On a drone's left side this part caps the root of the removable foam wing, x 380 to 714 mm, 411.5 mm from the centreline, where a boom's saddle leaves 2.8 mm of room, and it must also stand at least 15 mm above the wing's upper skin, except near the two edges, to stop air from running outboard. With x aft from the nose and z up from the ground, spars of 16 and 12 mm slide through at x 490 and 600, z 138, each time the wing is fitted; a tab of 20 x 4 mm comes through at x 525, z 148 to 152, and an 8 x 2.8 mm plug is held at x 618, z 138. A 12 mm tube inside the wing ends at x 512, z 136, 3 mm outboard of the root, and presses down there with 110 N at 3 g; 300 are made a year, for use in sun.

One piece has to cap the foam, hold a tube's end up and act as a fence, and at 300 a year a printed part in ASA does that without a tool. It prints flat on its inboard face, with the flange upward.

The cap is 2.5 mm thick, which leaves 0.3 mm to the saddle. A 1.4 mm flange grips the foam all round for 10.5 mm, so the bond works in shear and the edge is protected.

Under the tube's end the flange thickens into a ledge 16 mm wide. The round tube lies on it for about 7 mm, in a strip of glue some 4 mm wide: 110 N / (4 × 7 mm) = 3.9 MPa, which foam alone should not carry.

The fence is a 1.5 mm blade, stiffened by a bead 4.5 mm wide along its top. The spar holes have tapered mouths to guide the spars in. Three windows in the cap save mass.

The part in CadQuery (millimetres):

```python
"""Left fence."""

import math
import cadquery as cq

SEAM_Z = 138
WING_ROOT = (411.5, 380, 134, 714, 136, 26, 12)
WING_TIP = (1100, 765, 91, 941, 92, 13, 6)
WING_CREST, WING_EDGE = 0.27, 1.6
WING_BELLY = (0.35, 0.55)
PANEL_T = 3.5
MAIN_SPAR, REAR_SPAR = (490, 16, 14), (600, 12, 10)
SPARS = (MAIN_SPAR, REAR_SPAR)
SPAR_PLAY = 0.3
GLUE = 0.1
WING_SPAR_D = 12
WING_SPAR_ENDS = ((512, 414.5, 4), (780, 1032, 0.6))
SPAR_LEDGE = (16, 10)
TAB = (20, 70, 4)
LEAD_X = 618
BOOM_Y = 389
PRINT_FIT = 0.2
LEAD_IN = 0.4
WING_SCREW = (525, BOOM_Y + 2, 164)
WING_TAB_Z = 148
FENCE_Y, FENCE_X, FENCE_Z, FLANGE_Y, FLANGE_T = 409, (394, 696), (178, 174), 422, 1.4
FENCE_T, FENCE_BEAD, FENCE_NOSE = 1.5, (4.5, 2), (7, 14)  # its blade; the bead along its top: width, height; the nose in which it ends: width, length
FENCE_WINDOWS = [(439, 74, 24), (564, 48, 22), (642, 26, 7)]  # x, length, height
PLUG_3P = (8, 2.8, 17)
STATIONS = [(1 - math.cos(0.8 * math.pi * k / 13)) / (1 - math.cos(0.8 * math.pi)) for k in range(14)]


def block(xs, ys, zs, at):
    """A box between the given limits, in the frame at."""
    return (
        cq.Workplane(at)
        .workplane(offset=zs[0])
        .moveTo(sum(xs) / 2, sum(ys) / 2)
        .rect(xs[1] - xs[0], ys[1] - ys[0])
        .extrude(zs[1] - zs[0])
    )


def mouth(d, at, inward):
    """The lead-in at the mouth of a bore."""
    return cq.Solid.makeCone(d / 2 + LEAD_IN, d / 2 - LEAD_IN, 2 * LEAD_IN, cq.Vector(*at), cq.Vector(*inward))


def side_plane(y):
    """Sketches on it have x aft and z up; its normal points to -y."""
    return cq.Workplane("XZ", origin=(0, y, 0))


def swell(t, crest, fullness=0.5):
    """An airfoil's side at t of its chord: 1 at the crest."""
    return (t / crest) ** fullness * (max(1 - t, 0) / (1 - crest)) ** (fullness * (1 - crest) / crest)


def airfoil(upper, lower):
    """A wire from two rows of points that run aft from the leading edge."""
    points = [*upper[::-1], *lower[1:]]
    return cq.Wire.assembleEdges([
        cq.Edge.makeSpline(points, parameters=list(range(len(points)))),
        cq.Edge.makeLine(points[-1], points[0]),
    ])


def wing_rib(y):
    share = (y - WING_ROOT[0]) / (WING_TIP[0] - WING_ROOT[0])
    return [a + (b - a) * share for a, b in zip(WING_ROOT, WING_TIP)]


def wing_skin_at(x, y):
    """The points of the upper and the lower skin above a place in plan."""
    _, lead, lead_z, trail, trail_z, high, deep = wing_rib(y)
    t = max((x - lead) / (trail - lead), 0)
    z = lead_z + (trail_z - lead_z) * t
    return (
        cq.Vector(x, y, z + high * swell(t, WING_CREST) + WING_EDGE * t),
        cq.Vector(x, y, z - deep * swell(t, *WING_BELLY) - WING_EDGE * t),
    )


def wing_section(y, proud=0):
    _, lead, _, trail, *_ = wing_rib(y)
    upper, lower = zip(*(wing_skin_at(lead + (trail - lead) * t, y) for t in STATIONS))

    def grown(row, up):
        return [
            p + cq.Vector(proud * (t - (1 - t) ** 12), 0, up * proud * min(1, 6 * math.sqrt(t)))
            for p, t in zip(row, STATIONS)
        ]

    return airfoil(grown(upper, 1), grown(lower, -1))


def wing_slice(y0, y1, proud):
    """The wing between two ribs, grown by proud."""
    return cq.Workplane(obj=cq.Solid.makeLoft([wing_section(y0, proud), wing_section(y1, proud)], True))


def lying(a, b):
    """A frame at a whose x runs to b and whose y is level."""
    x = (b - a).normalized()
    return cq.Plane(a, x, x.cross(cq.Vector(0, 0, 1).cross(x)))


WING_SPAR_A, WING_SPAR_B = (
    wing_skin_at(x, y)[1] + cq.Vector(0, 0, PANEL_T + lift + WING_SPAR_D / 2) for x, y, lift in WING_SPAR_ENDS
)


def make_right_fence():
    """The wing's root rib, with a flange round the foam and the beaded fence on top."""
    root, thick = WING_ROOT[0], WING_ROOT[0] - FENCE_Y
    ledge = wing_slice(root - 1, root + SPAR_LEDGE[1], FLANGE_T / 2).intersect(
        block(
            (-20, 20),
            (-SPAR_LEDGE[0] / 2, SPAR_LEDGE[0] / 2),
            (-20, -WING_SPAR_D / 2 - GLUE / 2),
            lying(WING_SPAR_A, WING_SPAR_B),
        )
    )

    blade = (
        side_plane(FENCE_Y)
        .moveTo(FENCE_X[0] + 8, WING_ROOT[2])
        .lineTo(FENCE_X[0], FENCE_Z[0] - 14)
        .spline(
            [(FENCE_X[0] + 3, FENCE_Z[0] - 3), (FENCE_X[0] + 12, FENCE_Z[0])],
            tangents=[(0, 1), (1, 0)],
            includeCurrent=True,
        )
        .lineTo(FENCE_X[1], FENCE_Z[1])
        .spline(
            [(FENCE_X[1] - 1, FENCE_Z[1] - 13), (FENCE_X[1] + 7, FENCE_Z[1] - 27), (WING_ROOT[3] - 1, WING_ROOT[4])],
            includeCurrent=True,
        )
        .close()
    )
    fence = wing_slice(FENCE_Y, FLANGE_Y, FLANGE_T + PRINT_FIT).union(blade.extrude(-FENCE_T))

    crest = lying(
        cq.Vector(FENCE_X[0] + 12, FENCE_Y, FENCE_Z[0]),
        cq.Vector(FENCE_X[1], FENCE_Y, FENCE_Z[1]),
    )
    rim = (
        block((-20, FENCE_X[1]), (0, FENCE_BEAD[0]), (-FENCE_BEAD[1], 1), crest)
        .union(block((-20, FENCE_NOSE[1] - 12), (0, FENCE_NOSE[0]), (-FENCE_NOSE[1], 1), crest))
        .intersect(blade.toPending().extrude(-FENCE_NOSE[0]))
    )
    fence = fence.union(rim).cut(wing_slice(root, FLANGE_Y + 1, PRINT_FIT)).union(ledge)

    openings = side_plane(root + 1)
    for x, d, _ in SPARS:
        openings = openings.moveTo(x, SEAM_Z).circle(d / 2 + SPAR_PLAY)
    openings = (
        openings.moveTo(WING_SCREW[0], WING_TAB_Z + TAB[2] / 2)
        .rect(TAB[0] + 2 * GLUE, TAB[2] + 2 * GLUE)
        .moveTo(LEAD_X, SEAM_Z)
        .rect(PLUG_3P[0] + 2 * GLUE, PLUG_3P[1] + 2 * GLUE)
    )
    for x, length, high in FENCE_WINDOWS:
        openings = openings.moveTo(x, SEAM_Z + 1).slot2D(length, high)
    fence = fence.cut(openings.extrude(thick + 2))

    for x, d, _ in SPARS:
        fence = fence.cut(mouth(d + 2 * SPAR_PLAY, (x, FENCE_Y, SEAM_Z), (0, 1, 0)))
    return fence


result = make_right_fence().mirror("XZ")
```
